Behind two ultraviolet tubes on a turning door, something must throw their rear light back into the room and carry the tubes' holders. The tubes are 26 mm across and 590 mm long, with axes 33 mm to each side of the middle and 22 mm in front of the mounting face. Each weighs 100 g. Their four holders take M3 screws, 311 mm above and below mid-height. Three ribs behind, at mid-height and 327 mm above and below it, take 2.9 mm tapping screws 14 mm to each side. The door's end plates stand 666 mm apart. It turns about an axis 8 mm in front of the ribs' plane, and nothing may reach beyond 84 mm from that axis. Peroxide fog is present. Yearly need: 900.

Aluminium reflects 254 nm light well where most metals and white plastics do not, so I use nearly pure 1050-H14 sheet, polished and left bare. At 1 mm it is stiff enough once folded and carries 200 g of tubes easily.

Laser cutting and two bends give a shallow trough. The flat back is 116 mm wide for the holders. Two wings lean out at about 45 degrees to 78 mm from the middle, which is 79 mm from the turning axis and inside the limit. They end 20 mm in front of the face, just short of the tubes' axes. Light that would go sideways behind the tubes is turned forward, while the front half of each tube still shines freely to the side.

The length is 665 mm, half a millimetre clear of each end plate. Six 3.2 mm holes fix it to the ribs, and four 3.4 mm holes take the holders. The ribs support it at both ends and at the middle.

The part in build123d (millimetres):

```python
"""Reflector.

Drawn upright, with the tubes toward -x. Mid-height is z = 764, the mounting face is x = 209, and the door turns about x = 202, y = 0.
"""

import math
from build123d import *

DOOR_Z = (421, 1107)
DOOR_TUBE = 590
HOLDER_SCREW = 16
DOOR_TUBE_Y, DOOR_MIDDLE = 33, sum(DOOR_Z) / 2
END_PLATE_T, END_PLATE_Z, RIB_T, RIB_X, REFLECTOR_T = 4, 427, 12, 210, 1
RIB_Z = (END_PLATE_Z + END_PLATE_T, DOOR_MIDDLE - RIB_T / 2, 2 * DOOR_MIDDLE - END_PLATE_Z - END_PLATE_T - RIB_T)
RIB_PILOT_Y = 14
REFLECTOR = [(189, -78), (RIB_X, -58, 2.5), (RIB_X, 58, 2.5), (189, 78)]
CLEARANCE = {3: 3.4, 4: 4.5, 5: 5.5, 6: 6.6, 8: 9}
UNDER = (Align.CENTER, Align.CENTER, Align.MAX)
CUT = Mode.SUBTRACT
OUT, IN = Rot(0, 90, 0), Rot(0, -90, 0)  # z turned to +x, to -x


def sin(angle):
    return math.sin(math.radians(angle))


def cos(angle):
    return math.cos(math.radians(angle))


def at(points, z=0, turn=Location()):
    """Places at (x, y) points on one level."""
    return [Pos(x, y, z) * turn for x, y in points]


def facing(points, x, turn=OUT):
    """Places at (y, z) points on an upright face."""
    return [Pos(x, y, z) * turn for y, z in points]


def path(points, closed=False):
    """Lines through the points, with an arc wherever a point gives a radius."""
    spots, stops = [Vector(*p[:2]) for p in points], []
    for k, (spot, p) in enumerate(zip(spots, points)):
        if len(p) > 2 and p[2] > 0 and (closed or 0 < k < len(points) - 1):
            back, on = (spots[k - 1] - spot).normalized(), (spots[(k + 1) % len(spots)] - spot).normalized()
            half = back.get_angle(on) / 2
            leg = p[2] * cos(half) / sin(half)
            stops.append((spot + back * leg, spot + (back + on).normalized() * (p[2] / sin(half) - p[2]), spot + on * leg))
        else:
            stops.append((spot,))
    edges = []
    for k, stop in enumerate(stops):
        if len(stop) > 1:
            edges.append(Edge.make_three_point_arc(*stop))
        following = stops[(k + 1) % len(stops)][0]
        if (closed or k < len(stops) - 1) and (following - stop[-1]).length > 1e-6:
            edges.append(Edge.make_line(stop[-1], following))
    return Wire(edges)


def outline(points):
    face = Face(path(points, closed=True))
    return face if face.normal_at().Z > 0 else -face


def inset(profile, depth):
    """The profile moved into its material; corner radii keep their centres."""
    spots = [Vector(*p[:2]) for p in profile]
    ways = [(b - a).normalized() for a, b in zip(spots, spots[1:])]
    moved = []
    for spot, p, a, b in zip(spots, profile, [ways[0], *ways], [*ways, ways[-1]]):
        q = spot + Vector(-a.Y - b.Y, a.X + b.X) * (depth / (1 + a.dot(b)))
        moved.append((q.X, q.Y, *[max(r - depth * math.copysign(1, a.cross(b).Z), 0) for r in p[2:]]))
    return moved


def bore(places, d, depth, above=0):
    """Holes down from each place."""
    with Locations(*[place * Pos(0, 0, above) for place in places]):
        Cylinder(d / 2, depth + above, align=UNDER, mode=CUT)


def strip(line, thickness):
    """The section of a bent sheet, which lies to the left of the line."""
    return outline([*line, *inset(line, thickness)[::-1]])


SIDES = [Rot(0, 0, 0), Rot(0, 0, 180)]


def on_each(places, points, z=0, turn=Location()):
    return [place * spot for place in places for spot in at(points, z, turn)]


def holders(x, y, middle, length, turn):
    """The two lamp holders of an upright tube, on a face at x."""
    return [Pos(x, y, middle) * turn * end * Pos(length / 2, 0, 0) for end in SIDES]


DOOR_HOLDERS = [h for y in (DOOR_TUBE_Y, -DOOR_TUBE_Y) for h in holders(RIB_X - REFLECTOR_T, y, DOOR_MIDDLE, DOOR_TUBE, IN)]
REFLECTOR_SCREWS = [(s * RIB_PILOT_Y, z + RIB_T / 2) for z in RIB_Z for s in (1, -1)]
REFLECTOR_Z = (RIB_Z[0] + 0.5, RIB_Z[-1] + RIB_T - 0.5)

z0, z1 = REFLECTOR_Z
with BuildPart() as reflector:
    extrude(Pos(0, 0, z0) * strip(REFLECTOR, REFLECTOR_T), amount=z1 - z0)
    bore(facing(REFLECTOR_SCREWS, RIB_X), 3.2, REFLECTOR_T)
    bore(on_each(DOOR_HOLDERS, [(HOLDER_SCREW, 0)]), CLEARANCE[3], REFLECTOR_T)

result = reflector.part
```
